This part is the only bearing of a toy car's front wheel, and it stands upright in the steering knuckle. Take the axle centre as datum.

Two level plates, 3 mm thick, lie 13.5 mm above and below it; each can take a tab up to 12 mm wide, centred on the axle. Just behind, an upright web has its front face at 12 mm. The wooden journal is 17 mm in diameter and runs waxed; it needs about 0.35 mm of play. A 23 mm thrust disc rubs on each side of your part, and the faces of the two are 3.4 mm apart.

A knock puts 30 N straight back on the wheel, whose middle plane is 12.2 mm from the middle of your part. We make 4,000 a year for indoor use, and the knuckle goes together without glue.

With 3.4 mm between the thrust discs, 3 mm plywood leaves 0.4 mm of end play, and waxed wood on wood is good enough at this speed. The plate is laser-cut, bearing hole included.

It is 24 mm wide and 27 mm high, so the 23 mm thrust discs have wood behind their full rim. The hole is 17.35 mm. That leaves 3.3 mm of wood at each side, and the rear side lies against the web, which backs it when a knock pushes the journal rearward. The pressure is only 30/(17 × 3) = 0.6 N/mm².

The knock also tilts the axle, by 30 × 12.2 = 366 N mm, and the thrust discs take that on the plate's faces. A 12 mm tab at top and bottom, as long as the level plates are thick, fixes the plate. With a single thin bearing, the wheel can lean about 1°.

The model, in FreeCAD:

```python
"""Bearing plate, drawn lying flat: the origin is the axle centre on one face, x runs to the rear, y up, and z along the axle."""

import FreeCAD as App
import Part
from FreeCAD import Vector

PLY = 3                     # sanded sheets, sorted to 0.1 either way; each batch is measured, and its slots are set on a test comb
JOURNAL_PLAY = 0.35         # in a waxed wheel bearing
LEAD = 0.5                  # lead-in on tabs
JOURNAL_D = 17
BOX_TAB = (-6, 6)
KNUCKLE_HALF_H = 13.5
BEARING_HALF = 12


def tab(span, level, length=PLY):
    """The corners of a tab that points down from the edge at this level, from left to right."""
    a, b = sorted(span)
    return [Vector(a, level, 0), Vector(a, level + LEAD - length, 0), Vector(a + LEAD, level - length, 0),
            Vector(b - LEAD, level - length, 0), Vector(b, level + LEAD - length, 0), Vector(b, level, 0)]


half = BEARING_HALF
bottom = -KNUCKLE_HALF_H

lower = [Vector(-half, bottom, 0), *tab(BOX_TAB, bottom), Vector(half, bottom, 0)]
upper = [Vector(p.x, -p.y, 0) for p in reversed(lower)]
outline = Part.makePolygon(lower + upper + [lower[0]])
plate = Part.Face(outline).extrude(Vector(0, 0, PLY))

journal = Part.makeCylinder((JOURNAL_D + JOURNAL_PLAY) / 2, PLY + 2, Vector(0, 0, -1))

result = plate.cut(journal)
Part.show(result)
```
